We need the upper of two level rings that clamp a drone's three arm sockets round its battery well; 200 a year. Origin at the aircraft's centre, x forward.
- Sockets: at 180° and ±60°, M4 screws at radii 241.2 and 295.2, 36.5 mm either side. Each arm lifts with 218 N at radius 693; the lower ring is 52.5 mm below.
- Batteries: pass through at x = −137, 0, 137, each 132.1 × 191.1 mm here, with grooves 15.7 wide and 4 deep in both ends, 44 mm forward of its middle. Guide them with 0.4 mm play.
- Well walls: 1 mm, inner faces x = ±204, y = ±103.5.
- Webs: 1.5 mm, 31 mm either side of each arm's axis, 16 mm tabs at radii 128, 175, 220 (side arms, aft), 162, 220 (fore), 221 (tail).
- Bulkhead: 2.5 mm at x = 68.5, 9 mm tabs at y = ±114, ±130, ±146.
- Switches: 2 mm pegs 4 mm either side of each battery's middle, y = ±107.3.
- Latches: on top of each socket an 18 mm wide hook on the arm's axis reaches in to radius 296.5, and a switch, 14 mm along the arm and 8 mm across, lies at radius 301, 16 mm to the right of the axis looking outward. Keep clear of both.
- Mast leads pass at x = −222.

At radius 212 an arm's lift bends the pair of rings with 218 N × 0.481 m = 105 N·m. Over 52.5 mm that is 2.0 kN in the plane of the ring, so a flat plate does the job. I cut it from 1.5 mm 7075-T6 by laser; every slot and hole then comes from one set-up, and the sheet needs no tool of its own.

Each socket sits under a lobe 85 mm wide. Beside the lobe's 36 mm window and the web slots about 45 mm of metal remains, which makes 2.0 kN / (45 × 1.5) = 30 MPa.

The well's opening does more than clear the batteries. Tabs and corner haunches reach through the walls to within 0.4 mm of each pack, and three keys a side, 14.9 mm wide, run in the grooves, so a pack turned round will not enter. The four inner tabs on each side have 3 mm root radii. The ring is widest aft, where it leads the rear arm's load round the well. Slots have 0.15 mm a side for epoxy.

The part in build123d (millimetres):

```python
"""Upper centre plate."""

import math
from build123d import *

SIDES = (1, -1)
CLEAR = {2.5: 2.9, 3: 3.4, 3.5: 3.9, 4: 4.5, 5: 5.5}  # clearance holes
ARM_ANGLES = (-60, 180, 60)  # right, rear, left
SEAM_U = 312
PLUG_Z = 549
SOCKET_MOUTH = SEAM_U - 2.8
SOCKET_H = 51
SOCKET_SCREWS = [(-u, side * 36.5) for u in (14, 68) for side in SIDES]
SWITCH_PEG, SWITCH_PEG_X = (2, 1.5), 4  # two pegs locate each switch
BATTERY_PITCH, BATTERY_Z = 137, 499
BATTERY_X = (-BATTERY_PITCH, 0, BATTERY_PITCH)
CASE = (133, 192)
CASE_H = 103.6
CASE_R = 6
CASE_DRAFT = 1
KEYWAY = (44, 17, 4, 82)
CATCH_SWITCH_Y = 102.5
CATCH_SWITCH_FOOT = (7.5, 4, 4.8)
FRAME_T = 1.5
TIE_T = 2.5
PLATE_T = 1
TAB, TAB_PLAY, TAB_ROOT, HAUNCH = 16, 0.15, 3, (68, 44)  # the root is a radius; how far the haunches in the well's corners run along each wall
WELL_X = 204
WELL_Y = 103.5
GUIDE_PLAY = 0.4
PLATE_Z = (PLUG_Z - SOCKET_H / 2 - FRAME_T, PLUG_Z + SOCKET_H / 2)
LONG_TABS = [x + k * 44 for x in BATTERY_X for k in (-1, 1)]
LOBE_END, LOBE_HALF, LOBE_NOTCH = SOCKET_MOUTH - 6, 42.5, (262, 54)  # of this plate, over a socket; where the notch in it starts, and its width
SIDE_LOBE = ((80, 60), (175, LOBE_HALF), (LOBE_END, LOBE_HALF))  # distance from the centre, half width
RING_EDGE = ((-LOBE_END, LOBE_HALF), (-275, 44), (-224, 80.5), (-222, 98), (-196, 116), (-170, 123), (-100, 118), (20, 118), (140, 110), (204, 110), (213, 100))
WEB_V = 31
WEB_TABS = {WEB_V: (128, 175, 220), -WEB_V: (162, 220), 0: (221,)}  # aft and fore web of a side arm, and the tail's webs
BULKHEAD_X = BATTERY_PITCH / 2
EAR_TAB = 9
EAR_TABS = (114, 130, 146)
GROMMET_D = 22
TAIL_WINDOW = (222, 18, 50)
LEAD_HOLE = (86, 121)
GUSSET_Y = 31
GUSSET_KEY = (209, 4)


def slope(angle):
    return math.tan(math.radians(angle))


def case_half(z):
    """Half length and half width of the case at a height."""
    return [size / 2 - (CASE_H - z) * slope(CASE_DRAFT) for size in CASE]


def keyway_half(z):
    return KEYWAY[1] / 2 - z * slope(0.5)


def slots(places, length, thick, angle=0):
    """Slots for the tabs of a plate that stands across."""
    with BuildSketch() as cut:
        with Locations(*places):
            Rectangle(length + 2 * TAB_PLAY, thick + 2 * TAB_PLAY, rotation=angle)
    return cut.sketch


def plate(sketch, thick):
    with BuildPart() as flat:
        extrude(sketch, thick)
    return flat.part


z = PLATE_Z[1]

level = z + FRAME_T - BATTERY_Z
pack_x, pack_y = (half + GUIDE_PLAY for half in case_half(level))
inner_x, inner_y = WELL_X + PLATE_T, WELL_Y + PLATE_T
keys = [x + KEYWAY[0] for x in BATTERY_X]
with BuildSketch() as outside:
    Polygon(*((x, -y) for x, y in RING_EDGE), *RING_EDGE[::-1], align=None)
    for angle in ARM_ANGLES[::2]:
        with PolarLocations(0, 1, angle):
            Polygon(*((u, -v) for u, v in SIDE_LOBE), *SIDE_LOBE[::-1], align=None)
    fillet([corner for corner in outside.vertices() if math.hypot(corner.X, corner.Y) < LOBE_END], 12)
end = BATTERY_PITCH + pack_x
corner = ((inner_x, inner_y - HAUNCH[1]), (end, pack_y - 14), (end, pack_y), (end - 14, pack_y), (inner_x - HAUNCH[0], inner_y))
with BuildSketch() as well:
    Polygon(*[(i * x, j * y) for i, j in ((1, 1), (-1, 1), (-1, -1), (1, -1)) for x, y in corner[::i * j]], align=None)
    fillet([at for at in well.vertices() if abs(abs(at.X) - end) + abs(abs(at.Y) - pack_y) < 0.01], CASE_R + GUIDE_PLAY)
    for x in LONG_TABS[1:]:
        # A key runs in a pack's keyway
        width, reach = (2 * (keyway_half(level) - GUIDE_PLAY), pack_y - KEYWAY[2]) if x in keys else (TAB, pack_y)
        with Locations(*[(x, side * inner_y) for side in SIDES]):
            RectangleRounded(width, 2 * (inner_y - reach), 2, mode=Mode.SUBTRACT)
    fillet([at for at in well.vertices() if abs(at.Y) > inner_y - 0.01 and abs(at.X) < BATTERY_PITCH - TAB], TAB_ROOT)
with BuildSketch() as ring_plate:
    add(outside.sketch)
    add(well.sketch, mode=Mode.SUBTRACT)
    add(slots([(BULKHEAD_X, side * y) for y in EAR_TABS for side in SIDES], EAR_TAB, TIE_T, 90), mode=Mode.SUBTRACT)
    if z == PLATE_Z[0]:
        add(slots([(GUSSET_KEY[0], side * GUSSET_Y) for side in SIDES], GUSSET_KEY[1], PLATE_T), mode=Mode.SUBTRACT)
        with Locations(*[(LEAD_HOLE[0], side * LEAD_HOLE[1]) for side in SIDES]):
            Circle(GROMMET_D / 2, mode=Mode.SUBTRACT)
    else:
        with Locations(*[(x, side * (CATCH_SWITCH_Y + CATCH_SWITCH_FOOT[2])) for x in BATTERY_X for side in SIDES]), GridLocations(2 * SWITCH_PEG_X, 0, 2, 1):
            Circle(SWITCH_PEG[0] / 2 + 0.1, mode=Mode.SUBTRACT)
    for angle, hand in zip(ARM_ANGLES, (-1, 0, 1)):
        with PolarLocations(0, 1, angle):
            with Locations(*[(SOCKET_MOUTH + u, v) for u, v in SOCKET_SCREWS]):
                Circle(CLEAR[4] / 2, mode=Mode.SUBTRACT)
            with Locations((SOCKET_MOUTH, 0)):
                RectangleRounded(2 * (SOCKET_MOUTH - LOBE_NOTCH[0]), LOBE_NOTCH[1], 20, mode=Mode.SUBTRACT)
            add(slots([(u, v) for v in (WEB_V, -WEB_V) for u in WEB_TABS[hand * v]], TAB, FRAME_T), mode=Mode.SUBTRACT)
            with Locations((205 if hand else TAIL_WINDOW[0], 0)):
                SlotOverall(66, 36, mode=Mode.SUBTRACT) if hand else SlotOverall(TAIL_WINDOW[2], TAIL_WINDOW[1], rotation=90, mode=Mode.SUBTRACT)

result = plate(ring_plate.sketch, FRAME_T)
```
